Air tubes and a cable reach a robot's gripper through a 28 mm corrugated hose, whose moving end this piece holds upright on the arm; the arm accelerates at 30 m/s², and hose and lines weigh about 0.2 kg. The datum is the lower of two M5 threads in the arm's flat face, the other being 45 mm above it. The hose's M25 gland has a 34 mm flange and a 30 mm hexagon nut, its seat lies 86 mm above the datum, and its axis is 24 mm out from the face and 8 mm to one side. Yearly need: 400.

The force is small: 0.2 kg at 30 m/s² plus gravity is 8 N. The gland sets the sizes. Its flange needs a flat seat, and its nut needs to turn underneath without meeting the upright.

An angle in 2 mm DC01 does this with one bend. The shelf is 46 mm deep and 44 mm wide, centred on the hose, so 5 mm of sheet shows round the flange on its free sides. The nut's corners reach 17.3 mm from the axis, which leaves over 4 mm to the upright's inner face. The gland's hole is 25.5 mm.

The upright is as wide as the shelf and stands off-centre on its two screws by the hose's 8 mm, which keeps the blank a plain rectangle. It reaches 12 mm below the lower screw. The laser cuts blank and holes, and powder coat finishes it.

The model, in OpenSCAD:

```openscad
// Conduit bracket, in the robot's x and z, with y from the arm's middle: the datum, the lower thread in the arm's face, is at (80, 0, 660).
// x points out from that face and z up; the hose stands toward -y.

$fn = 96;

CLEAR = 5.5;  // M5
BLOCK = 30;
SEAT = 4;
PLATE_T = 15;  // the plate that carries the arm
CROSS_X = [-259, -179];
CROSS_RAIL_X = CROSS_X[1] + SEAT;
SLIDE_X = CROSS_RAIL_X + BLOCK;
SLIDE_FACE = SLIDE_X + PLATE_T;
STAGE_D = 40;
STAGE_X = [for (k = [0:2]) SLIDE_FACE + BLOCK + k * (STAGE_D + BLOCK)];
CONDUIT_SCREWS = [for (z = [660, 705]) [0, z]];
CONDUIT_END = [104, -8, 752];

x = CONDUIT_END[0];
y = CONDUIT_END[1];
z = CONDUIT_END[2];
back = STAGE_X[2] + STAGE_D;
top = z - 6;
t = 2;       // sheet
radius = t;  // inside the bend
eps = 0.1;

function arc(c, r, from, to, n = 24) =
    [for (i = [0:n]) let (a = from + (to - from) * i / n) c + r * [cos(a), sin(a)]];

// Bent sheet, seen in x and z
module profile() {
    centre = [back + t + radius, top - t - radius];
    polygon(concat(
        [[back, 648]],
        arc(centre, radius + t, 180, 90),
        [[x + 22, top], [x + 22, top - t]],
        arc(centre, radius, 90, 180),
        [[back + t, 648]]
    ));
}

difference() {
    translate([0, 14, 0])
        rotate([90, 0, 0])
            linear_extrude(44)
                profile();

    translate([x, y, top - t - eps])
        cylinder(d = 25.5, h = t + 2 * eps);

    for (p = CONDUIT_SCREWS)
        translate([back - eps, p[0], p[1]])
            rotate([0, 90, 0])
                cylinder(d = CLEAR, h = t + 2 * eps);
}
```
